A shelf-standing robot of up to 4.5 kg needs a foot that also closes its underside. The robot's frame ends 22 mm above the shelf in four downward-facing M4 threads, 53 mm to each side and 38 to front and rear of the centre. The outer shells end 14 to 18 mm above the shelf and leave an opening of about 240 × 163 mm there; foam tape, 3 mm thick when free, must seal the gap all round, because a fan inside draws air through any leak. The robot may not tip when leaned 10 degrees, and its centre of mass lies no higher than 350 mm. Rooms are dusty and reach 40 °C, housing plastic must be UL 94 V-0, and the yearly need is 1,500.

For a 10° lean with the centre of mass at 350 mm, the foot must reach 350 × tan 10° = 62 mm to front and rear. The flat underside is 226 × 150 mm, so it reaches 75.

The cap is an oval dish, injection-moulded in V-0 ABS with a 2.5 mm wall. It widens upward to 238 × 162 at its 24 mm high rim, which gives the mould its draft. Where the shells end, a gap of about 2 mm remains, and the 3 mm tape is squeezed by a third.

Four wells rise to the frame at 22 mm. Each has a 2.5 mm floor at its top for the screw, so the screw heads sit far above the shelf and cannot scratch it. The weight passes from the frame straight down these wells. Ribs 1.4 mm thick, rising to 9 mm above the shelf, join the four wells in a rectangle and stiffen the floor between them.

The part in build123d (millimetres):

```python
"""Bottom cap."""

import math
from build123d import *

DRAFT = math.tan(math.radians(0.6))  # ribs, bosses and bores, a side
CLEAR_M4 = 4.5
SCREW_WELL = 9
WELL_WALL = 2
WELL_FLOOR = 2.5
THIN_WALL = 2.5  # floor and side
CAP_ROWS = [(0, 113, 75), (4, 115.5, 77.5), (12, 117.5, 79.5), (24, 119, 81)]
CAP_Y = -0.4  # it is centred in the shells' hem
CHASSIS_FOOT = 22
TAB_SCREWS = [(s * 53, t * 38) for s in (1, -1) for t in (1, -1)]  # under the frame's four threads


def post(at, way, d, length, draft=DRAFT):
    """A drafted round of diameter d at its tip, that widens along way (a negative draft narrows it: a cored hole)."""
    return Solid.make_cone(d / 2, d / 2 + length * draft, length, Plane(at, z_dir=way))


def pin(at, way, d, length):
    return Solid.make_cylinder(d / 2, length, Plane(at, z_dir=way))


def wedge(first, second):
    """The flat-faced solid between two polygons."""
    sides = [(first[k - 1], first[k], second[k], second[k - 1]) for k in range(len(first))]
    return Solid(Shell([Face(Wire.make_polygon(corners)) for corners in (first, second, *sides)])).fix()


def rib(outline, plane, thickness):
    """A rib about plane, as thick as given where the outline's x is 0, and thicker by the draft along x."""
    return wedge(*([plane.from_local_coords((u, v, side * (thickness / 2 + u * DRAFT))) for u, v in outline] for side in (1, -1)))


def cap_form(inset):
    with BuildPart() as form:
        for z, a, b in CAP_ROWS:
            with BuildSketch(Plane((0, CAP_Y, z + inset * (1 - z / CAP_ROWS[-1][0])))):
                Ellipse(a - inset, b - inset)
        loft()
    return form.part


with BuildPart() as cap:
    add(cap_form(0))
    add(cap_form(THIN_WALL), mode=Mode.SUBTRACT)
    for x, y in TAB_SCREWS:  # screw wells that carry the chassis
        add(post((x, y, CHASSIS_FOOT), (0, 0, -1), SCREW_WELL + 2 * WELL_WALL, CHASSIS_FOOT - 1))
    for x, y in TAB_SCREWS[::3]:  # ribs between them
        for way, across, at, half in (((0, 1, 0), (1, 0, 0), (x, 0), abs(y)), ((1, 0, 0), (0, 1, 0), (0, y), abs(x))):
            add(rib([(0, -half), (7.5, -half), (7.5, half), (0, half)], Plane((*at, 9), x_dir=(0, 0, -1), z_dir=across), 1.4))
    for x, y in TAB_SCREWS:
        add(post((x, y, CHASSIS_FOOT - WELL_FLOOR), (0, 0, -1), SCREW_WELL, CHASSIS_FOOT), mode=Mode.SUBTRACT)
        add(pin((x, y, 0), (0, 0, 1), CLEAR_M4, CHASSIS_FOOT), mode=Mode.SUBTRACT)

result = cap.part
```
